We need 20,000 covers a year to close the back of a servo motor to IP67 and carry its swivelling connector. Distances run rearward from the housing's end face. The housing offers a 57 H6 bore, free for 4.3 mm, and four M3 threads on a 52 x 34.6 mm rectangle. Inside stands an encoder 37 mm across, with ears 50.6 mm across and sockets that reach 27 mm back, and loops of cable lie beside it. The connector's base is 25.8 mm square, with its own O-ring and four M3 screws on a 20 mm square, which reach 5.3 mm into the cover. It sits 31.2 mm above the motor's axis, centred at 15.7 mm. A 17.4 mm ring and a sleeve hang below it, down to 27.2 mm above the axis. Mounting bolts with 7 mm heads are driven from behind, 35 mm from the axis on the diagonals. People lean on the connector with 4.1 Nm of tilt and 5 Nm of twist. Up to 48 mm of length is free.

A deep shell with a pad and ribs, in this number, is a die casting. I use A380, with one slide over the pad, then turn the spigot and joint face, mill the pad, and paint the outside.

The shell is 32.7 mm long with a 2.5 mm back wall, which leaves 3.2 mm behind the encoder's sockets. A 4 mm spigot of 56.96 mm centres it, with an O-ring groove 1.15 mm deep. A 1.5 mm cord is squeezed about 22% there, while the faces meet metal to metal.

Two ribs inside thicken the wall under the connector's screws. Their threads end blind to keep water out. All four are tapped 6 mm deep, which takes the screws' 5.3 mm, and drilled 7.5 mm, so that the drill's point leaves 1 mm of casting under the front pair. Drilled 8 mm for a 6.5 mm thread, they would leave only 0.5 mm there, which a pore or a slightly deep hole would open. The pad's hole is 18.4 mm and clears the 17.4 mm ring. Fluted corners, 30.2 mm from the axis at most on the diagonals, leave the mounting bolts and their key free. The four cover screws sit in notches at the back, outside the seal.

The part in build123d (millimetres):

```python
"""Rear cover. z = 0 is the housing's end face; Z runs rearward and Y up.

SWIVEL_AT and HOUSING_END are measured from the motor's mounting face, 121.8 mm further forward.
"""

from build123d import *

FLANGE_T = 9
TIE_PITCH = (52, 34.6)
CLEAR_M3 = 3.4
GLAND_W = 2
GLAND_DEPTH = 1.15
RIDGE, FLUTE, FLUTE_R, CROWN_APEX, CROWN_R = (28.5, 20), 20.4, 4, 33, 85
HOUSING_L, COVER_L, COVER_SEAT, COVER_NOTCH = 112.8, 32.7, 25.6, 7
HOUSING_END = FLANGE_T + HOUSING_L
COVER_DRAFT = 0.6
BEVEL_H, BEVEL_SCALE = 3, 0.72  # round the cover's back
COVER_PLUG_D, COVER_PLUG_L, COVER_BORE, COVER_WALL = 56.96, 4, 52.6, 2.5  # its spigot carries an O-ring
PAD, PAD_TOP, SWIVEL_AT = 27.4, 31.2, 137.5
PAD_HOLE, PAD_THREAD, PAD_RIB = 18.4, 6, 21.5  # a deeper thread's drill would come too near the room
BASE_R = 3
BASE_PITCH = 20
STANDING = (Align.CENTER, Align.CENTER, Align.MIN)


def fourfold(*quarter):
    return [(x * c - y * s, x * s + y * c, *r) for c, s in ((1, 0), (0, 1), (-1, 0), (0, -1)) for x, y, *r in quarter]


BODY = fourfold((CROWN_APEX, 0, CROWN_R), (*RIDGE, 0.5), (FLUTE, FLUTE, FLUTE_R), (*RIDGE[::-1], 0.5))


def outline(corners, plane=Plane.XY):
    """A polygon; a third number rounds its corner."""
    with BuildSketch(plane) as sketch:
        Polygon(*[c[:2] for c in corners], align=None)
        for x, y, r in (c for c in corners if len(c) == 3):
            fillet(sketch.vertices().sort_by_distance((x, y, 0))[0], r)
    return sketch.sketch


def half(*corners):
    """Half a section to revolve, from (diameter, z) corners."""
    return outline([(d / 2, *rest) for d, *rest in corners], Plane.XZ)


def drafted(sketch, height, angle):
    """A prism whose walls lean in by the angle."""
    plane = Plane(sketch.face())
    plane = Plane(plane.origin, z_dir=plane.z_dir * height)
    with BuildPart() as part:
        extrude(sketch, abs(height), dir=plane.z_dir)
        draft(part.faces().sort_by(Axis(plane.origin, plane.z_dir))[1:-1], plane, angle)
    return part.part


def tapped(depth, d=3, core=2.5):
    """A blind tapped hole, down from z = 0."""
    drilled = depth + 3 * (d - core)
    with BuildPart() as part:
        revolve(half((0, 0), (d, 0), (d, -depth), (core, -depth), (core, -drilled), (0, -drilled - 0.3 * core)), Axis.Z)
    return part.part


def gland(d, middle):
    """The corners of an O-ring groove in a spigot."""
    front, rear = middle - GLAND_W / 2, middle + GLAND_W / 2
    return (d, front), (d - 2 * GLAND_DEPTH, front), (d - 2 * GLAND_DEPTH, rear), (d, rear)


PAD_PLANE = Plane((0, PAD_TOP, SWIVEL_AT - HOUSING_END), x_dir=(1, 0, 0), z_dir=(0, 1, 0))


def cover_room():
    """The cover's inside; two ribs take the connector's screws."""
    floor = COVER_L - COVER_WALL
    with BuildPart() as part:
        revolve(half((0, -COVER_PLUG_L), (COVER_BORE, -COVER_PLUG_L), (COVER_BORE - 1.4, floor - 1.7, 1.5), (COVER_BORE - 11, floor),
                     (0, floor)).rotate(Axis.Z, 90), Axis.Z)
        with BuildSketch(Plane.XY.offset(floor)):
            with GridLocations(BASE_PITCH, 0, 2, 1), Locations((0, PAD_RIB + 7)):
                SlotOverall(14, 7.2, rotation=90)
        extrude(amount=-floor, taper=1, mode=Mode.SUBTRACT)
    return part.part


def pad_hole():
    with BuildPart() as part:
        with BuildSketch(PAD_PLANE.offset(1)):
            Circle(PAD_HOLE / 2)
        extrude(amount=-12, taper=1.5)
    return part.part


def cover_casting():
    crowned = outline(fourfold((CROWN_APEX, 0, CROWN_R), (27, 27)))
    with BuildPart() as part:
        for z, size in ((0, BEVEL_SCALE + (1 - BEVEL_SCALE) * COVER_L / BEVEL_H), (COVER_L, BEVEL_SCALE)):
            with BuildSketch(Plane.XY.offset(z)):
                add(crowned.scale(size))
        loft()
        add(drafted(outline(BODY), COVER_L, COVER_DRAFT), mode=Mode.INTERSECT)
        with Locations((0, 0, COVER_SEAT)), GridLocations(*TIE_PITCH, 2, 2):
            Cone(COVER_NOTCH / 2, COVER_NOTCH / 2 + 0.4, COVER_L - COVER_SEAT, align=STANDING, mode=Mode.SUBTRACT)
        with BuildSketch(PAD_PLANE.offset(-2.5)):
            RectangleRounded(PAD + 0.4, PAD + 0.4, BASE_R + 1)
        extrude(amount=2.5, taper=5)
        add([cover_room(), pad_hole()], mode=Mode.SUBTRACT)
    return part.part


with BuildPart() as part:
    revolve(half((0, -COVER_PLUG_L), (COVER_PLUG_D - 0.6, -COVER_PLUG_L), (COVER_PLUG_D, 0.3 - COVER_PLUG_L),
                 *gland(COVER_PLUG_D, -COVER_PLUG_L / 2), (COVER_PLUG_D, 0), (0, 0)), Axis.Z)
    add(cover_room(), mode=Mode.SUBTRACT)
    add(cover_casting())
    with GridLocations(*TIE_PITCH, 2, 2):
        Hole(CLEAR_M3 / 2)
    hole = tapped(PAD_THREAD)
    with Locations(PAD_PLANE), GridLocations(BASE_PITCH, BASE_PITCH, 2, 2):
        add(hole, mode=Mode.SUBTRACT)

result = part.part
```
